At one end of a hand mangle two gears couple the rollers, with long, open teeth beside the place where people handle linen. This part covers them. The datum is a tapped M10 hole in the frame's pad: heights go up from it, depths outward from the pad's face.

- Gear axes 110 and 230 mm up; the upper one rises to 242 mm in use. Tip radius 73.5 mm.
- The teeth lie between 3.3 and 29.3 mm out, and the shafts end at 42.3 mm.
- The pad is 38 mm wide. It also has two 6 mm holes, 10 mm to each side and 14 mm up.
- Above the table the frame behind the gears is 98 mm wide, and its face lies 2 mm behind the pad's. It ends 298 mm up, and the upper bearing's slot, 38 mm wide, is open at its top.
- No fixing elsewhere on the frame.
- It must not touch the gears in any position, nor swing into them when knocked.
- Damp room; 400 a year.

Two equal gears, one of which rises, sweep an oval, so the guard is an oval shell with centres 107 and 242 mm up and an outer radius of 82 mm. The 4 mm wall leaves about 3.8 mm beside the teeth at the tightest point, including the casting's draft.

It is 45 mm deep and its open edge stands 4 mm off the pad, so the front plate passes 2.7 mm outside the shaft ends. That plate is plain. Slots 10 mm wide would let a finger through to the teeth, which lie only 19.7 mm behind the plate's outer face; ISO 13857 asks for 80 mm behind a slot of this width.

Grey iron cast in sand gives shell and lug in one piece with an even wall. The lug below is 36 mm wide, to suit the pad, and its foot is the only milled face. It takes the single M10 bolt through a thicker boss. A bolt alone would let the tall shell swing into the gears, so two 6 mm pins just above it fix the angle.

The shell alone would leave the back open, where the teeth reach 24.5 mm past each side of the frame and, with the roller raised, 17.5 mm above its top, toward the hands at the table. Fingers could also reach them through the frame's slot, above the upper bearing and below it, where the gears mesh. A back plate of 1 mm sheet steel, painted, closes all of this. With its outer face level with the pad's, it stays 3.3 mm behind the teeth and 1 mm off the frame. The 4 mm between it and the shell's edge is too narrow for a finger, and the teeth lie 8 mm further in.

The back plate is asked of the designer of the sheet parts. It has the shell's outline and two openings for the 50 mm hubs: a 60 mm hole 110 mm up, and an oval 60 mm wide with centres 230 and 242 mm up. A slot 42 mm wide runs from the hole down through the plate's edge, to pass the pad. The teeth start 44.5 mm from their axes and the openings reach at most 42 mm from them, so no tooth shows there.

The plate goes over the shafts before the gears, and the shell follows after them. Six tabs, 16 mm wide, are turned outward from the plate's edge and lie on the outside of the shell: one halfway up each straight side, and two at 45 degrees on each round end. An M4x6 screw through each enters a tapped hole in the shell's wall, 12 mm out from the pad's face. The screws' tips stay 3.3 mm from the teeth.

The part in CadQuery (millimetres):

```python
"""Gear guard."""

import cadquery as cq

DRAFT = 1.5
STOCK = 2  # on cast faces that are machined
ROLLER_D = 120
LOWER_Z = 727
UPPER_Z = LOWER_Z + ROLLER_D
LIFT = 12  # of the upper roller, to its stop pins
STAY_Z = 617
GUARD_R, GUARD_WALL, GUARD_DEPTH, GUARD_Z0 = 82, 4, 45, 724
GUARD_Z1 = UPPER_Z + LIFT
GUARD_GAP, GUARD_LUG_W, GUARD_LUG_T, GUARD_LUG_END, GUARD_BOSS_H = 4, 36, 13, 17, 15  # lug for its bolt
GUARD_PIN = 6
GUARD_PIN_Y = 10
GUARD_PIN_UP = 14
PLATE_SCREW, PLATE_SCREW_Z = 4, 8  # M4, through the shell's wall, for the back plate's tabs
PLATE_SCREWS = [  # height of the centre that each hole points away from, and its angle
    (GUARD_Z0, -135),
    (GUARD_Z0, -45),
    ((GUARD_Z0 + GUARD_Z1) / 2, 0),
    ((GUARD_Z0 + GUARD_Z1) / 2, 180),
    (GUARD_Z1, 45),
    (GUARD_Z1, 135),
]
SIDES = (-1, 1)


def guard_oval(r, height, edge):
    """A drafted oval block with a rounded top edge."""
    return (
        cq.Workplane("XY", origin=(0, (GUARD_Z0 + GUARD_Z1) / 2 - STAY_Z, 0))
        .slot2D(GUARD_Z1 - GUARD_Z0 + 2 * r, 2 * r, 90)
        .extrude(height, taper=DRAFT)
        .faces(">Z")
        .edges()
        .fillet(edge)
    )


def guard_hollow():
    return guard_oval(GUARD_R - GUARD_WALL, GUARD_DEPTH - GUARD_WALL, 2)


def lug_outline(top):
    """The outline of the lug, rounded at its free end."""
    x, y = GUARD_LUG_W / 2, -GUARD_LUG_END
    return (
        cq.Sketch()
        .polygon([(-x, y), (x, y), (x, top), (-x, top), (-x, y)])
        .vertices("<Y")
        .fillet(14)
        .reset()
    )


def guard_casting():
    """The open rim lies at z = 0, and the bolt at the origin."""
    rim = GUARD_Z0 - STAY_Z - GUARD_R
    lug = (
        cq.Workplane("XY")
        .placeSketch(lug_outline(rim + 4))
        .extrude(GUARD_LUG_T, taper=DRAFT)
        .faces(">Z")
        .edges()
        .fillet(2)
    )
    foot = (
        cq.Workplane("XY")
        .placeSketch(lug_outline(rim - 3).vertices(">Y").fillet(3).reset())
        .extrude(GUARD_GAP + STOCK, taper=DRAFT)
        .mirror("XY")
    )
    boss = cq.Workplane("XY").circle(12).extrude(GUARD_BOSS_H, taper=DRAFT)
    casting = (
        guard_oval(GUARD_R, GUARD_DEPTH, 4)
        .union(lug)
        .cut(guard_hollow())
        .union(foot)
        .union(boss)
    )
    return casting


facing = cq.Workplane("XY", origin=(0, 0, -GUARD_GAP)).circle(GUARD_LUG_W).extrude(-2 * STOCK)
bolt_hole = cq.Workplane("XY").circle(11 / 2).extrude(20, both=True)
pin_holes = (
    cq.Workplane("XY")
    .pushPoints([(s * GUARD_PIN_Y, GUARD_PIN_UP) for s in SIDES])
    .circle(GUARD_PIN / 2)
    .extrude(20, both=True)
)

guard = guard_casting()
for z, turn in PLATE_SCREWS:
    y = z - STAY_Z
    plate_hole = (
        cq.Workplane("YZ", origin=(0, y, PLATE_SCREW_Z))
        .circle(PLATE_SCREW / 2)
        .extrude(GUARD_R + 1)
        .rotate((0, y, 0), (0, y, 1), turn)
    )
    guard = guard.cut(plate_hole)

result = guard.cut(facing).cut(bolt_hole).cut(pin_holes)
```
